Behind four quarter-ring magnets, bonded side by side with alternating poles, this part closes the magnetic loop that the gripped sheet, 3 mm mild steel, closes in front. The magnets make a disc 45 mm across with a 9 mm eye, through which an M5 × 12 screw with an 8.5 mm head draws the part against a piston with up to 465 N of pull to carry; on the piston's side it meets a 17 × 24 mm shim, 0.2 to 0.8 mm thick, round a pilot 15.95 mm across and 2.2 mm long. A sleeve of 45.1 mm bore comes over the magnets and must stop 4 mm behind the bonding face, all of it moving inside a 47.3 mm pocket, in humid air at 5 to 70 °C; 1,200 are needed a year.

The steel behind the magnets carries at least as much flux as the sheet in front, so it must not saturate first. At 6 mm it is twice as thick as the sheet, and 3.9 mm is left even under the pilot's seat.

Low-carbon 11SMnPb30 conducts flux well and turns cleanly from bar. The bonding face is ground, so that four separate magnets end up level, and zinc plating keeps rust away from the bond.

The disc is 45 mm, like the magnets. Its last 2 mm widen to 46.2 mm, which stops the sleeve at 4 mm and still leaves 0.55 mm a side in the pocket.

The pilot's seat is 16 mm wide and 2.1 mm deep. With the thinnest shim the pilot enters 2.0 mm, so it never bottoms and the shim alone sets the length. A 5.5 mm hole clears the screw, whose head bears on the steel inside the magnets' eye.

CAD program (FreeCAD, mm):

```python
"""Yoke. Closes the flux behind the magnets; their bonding face is z = 0"""

import FreeCAD as App
import Part
from FreeCAD import Vector

LEAD = 0.3  # chamfer of the rims, the seat and the screw hole
PILOT_D = 16
PILOT_H = 2.2
SIDE_PLAY = 0.1  # left under the pilot with the thinnest shim
SHIM_T = 0.5  # picked to set the magnet's gap
SHIM_RANGE = 0.3  # each way
MAGNET_D = 45
YOKE_H = 6
YOKE_RIM = 2  # the sleeve stops on it
YOKE_RIM_D = 46.2
YOKE_HOLE = 5.5
YOKE_SEAT = PILOT_H - (SHIM_T - SHIM_RANGE) + SIDE_PLAY


def recess(d, depth):
    """A flat-bottomed seat from z = 0 down, with a lead-in."""
    bore = Part.makeCylinder(d / 2, depth, Vector(0, 0, -depth))
    lead_in = Part.makeCone(d / 2, d / 2 + LEAD, LEAD, Vector(0, 0, -LEAD))
    return bore.fuse(lead_in).removeSplitter()


seat = recess(PILOT_D, YOKE_SEAT)
yoke = Part.makeCylinder(MAGNET_D / 2, YOKE_H)
rim = Part.makeCylinder(YOKE_RIM_D / 2, YOKE_RIM, Vector(0, 0, YOKE_H - YOKE_RIM))
yoke = yoke.fuse(rim).removeSplitter()
rims = [e for e in yoke.Edges if min(abs(e.CenterOfMass.z), abs(e.CenterOfMass.z - YOKE_H)) < 0.01]
yoke = yoke.makeChamfer(LEAD, rims)
yoke = yoke.cut(seat.translated(Vector(0, 0, YOKE_H)))
yoke = yoke.cut(Part.makeCylinder(YOKE_HOLE / 2, YOKE_H))
yoke = yoke.cut(Part.makeCone(YOKE_HOLE / 2 + LEAD, YOKE_HOLE / 2, LEAD))

result = yoke.removeSplitter()
Part.show(result)
```
